- Supports the small platform on which boxes are closed and labelled.
- Datum: the table's surface. T-slots 8 mm wide run along it, 43 mm apart, and the post's axis stands over one of them.
- The platform's underside must be 75 mm above the table, so that its floor is level with a belt. It is 62 mm wide and has a hole for one M8 screw on the axis.
- Closing a box presses straight down with up to 94 N.
- A cylinder pushes the box into the platform's nest with up to 94 N, level, 104.5 mm above the table.
- The post's place on the table must be adjustable along the slot.
- Quantity: 30 a year.

Pressing down with 94 N is nothing for any post. The level push matters more: 94 x 104.5 = 9.8 N m at the foot.

A length of 30 x 30 mm slotted 6063 profile answers this. Its foot tips about an edge 15 mm from the axis, so the fixings beside it must hold 9,800 / 15 = 650 N in all. That is light work for two M5 screws in angle pieces. The slots in the post's sides take those angles without any drilling, and the whole post slides along the table's slot when the platform is aligned.

The profile is sawn to 75 mm, and this length alone sets the platform level with the belt. Its central bore is tapped M8, 20 mm deep, at the top for the platform's screw. The lower end stays plain. The profile is anodised, with the thread masked.

The model, in CadQuery:

```python
"""Platform post."""

import cadquery as cq

SLOT_MOUTH, SLOT_LIP, SLOT_DEPTH = 8.2, 2.5, 9  # T-slot 8
TOP_Z = 865
POST = 30
PLATFORM_Z = (940, 990)


def t_slot(length, half=8, depth=SLOT_DEPTH):
    """A T-slot that opens toward +y at the origin."""
    side = [(SLOT_MOUTH / 2, 1), (SLOT_MOUTH / 2, -SLOT_LIP), (half, -SLOT_LIP), (half, -5), (half + 5 - depth, -depth)]
    return cq.Workplane("XY").polyline(side + [(-x, y) for x, y in side[::-1]]).close().extrude(length)


length = PLATFORM_Z[0] - TOP_Z

post = cq.Workplane("XY").box(POST, POST, length, centered=(True, True, False)).edges("|Z").fillet(3)

slot = t_slot(length, POST / 2 - 7).translate((0, POST / 2, 0))
for a in range(0, 360, 90):
    post = post.cut(slot.rotate((0, 0, 0), (0, 0, 1), a))

post = post.faces(">Z").workplane(origin=(0, 0, length)).hole(2 * 3.4)  # core of M8
post = post.faces(">Z").workplane(origin=(0, 0, length)).hole(8, 20)

result = post
```
